- Takes warm coolant from the return port of a cooling unit and shares it between two outlets, inside a cabinet.
- Stations along the axis, from the first outlet:
  - outlets, 35 mm tube, toward the front: 0 and 625
  - inlet from the port, 35 mm tube, toward the back: 565
  - screwed bosses, 27.8 mm, toward the back: 155 (bypass hose) and 465 (transmitter)
- Tubes are cut square and welded in; discs close both ends.
- Room: an upright's face lies 32 mm in front of the axis, from station 122 to 502. The cabinet's end walls are at −133 and +838.
- 30 l/min of 25% propylene glycol, up to 65 °C; proof pressure 6.9 bar, as for the manifold that the outlets open into.
- 100 a year.

The upright limits the radius to 32 mm, and square-cut 35 mm branches want the largest pipe that fits. DN50 pipe, 60.3 × 2.8 mm, clears the upright by 1.9 mm. A branch's end then passes the inner wall 21 mm from the axis, so the bore stays open.

I use 304 stainless, sawn and drilled. Hoop stress at proof is 0.69 × 60.3 / 5.6 = 7 MPa. Even three times that at a hole's edge is little.

The pipe runs 40 mm past each outlet, 705 mm in all. That leaves 22 mm between the hole's edge and the end disc's weld, and over 85 mm from the discs to the cabinet's walls.

Branch holes are 35.3 mm and boss holes 28, so the pieces drop in and can be tacked. The inlet faces away from the outlets, so the holes at 565 and 625 don't share a side. The outside is powder-coated after welding.

The model, in CadQuery:

```python
"""Return header, along y. The first outlet is at y = 135, and the front is toward +x."""

import cadquery as cq

WELD_PLAY = 0.2
BOSS_D = 27.8
STUB_Y = (135, 760)
HEADER_D, HEADER_WALL, HEADER_OVER = 60.3, 2.8, 40  # DN50 pipe
RETURN_Y = 700
SENSOR_Y = (350, 600)
BYPASS_Y = (160, 290)

STUB_HOLE = 35.32
BOSS_HOLE = BOSS_D + WELD_PLAY
# station along the pipe, side (+1 or -1 along x), diameter
RETURN_HOLES = [(y, 1, STUB_HOLE) for y in STUB_Y] + [
    (RETURN_Y, -1, STUB_HOLE),
    (SENSOR_Y[1], -1, BOSS_HOLE),
    (BYPASS_Y[1], -1, BOSS_HOLE),
]
RETURN_ENDS = (STUB_Y[0] - HEADER_OVER, STUB_Y[1] + HEADER_OVER)

pipe = (
    cq.Workplane("XZ", origin=(0, RETURN_ENDS[0], 0))
    .circle(HEADER_D / 2)
    .circle(HEADER_D / 2 - HEADER_WALL)
    .extrude(RETURN_ENDS[0] - RETURN_ENDS[1])
)

for station, side, size in RETURN_HOLES:
    branch = cq.Workplane("YZ").center(station, 0).circle(size / 2).extrude(side * HEADER_D)
    pipe = pipe.cut(branch)

result = pipe
```
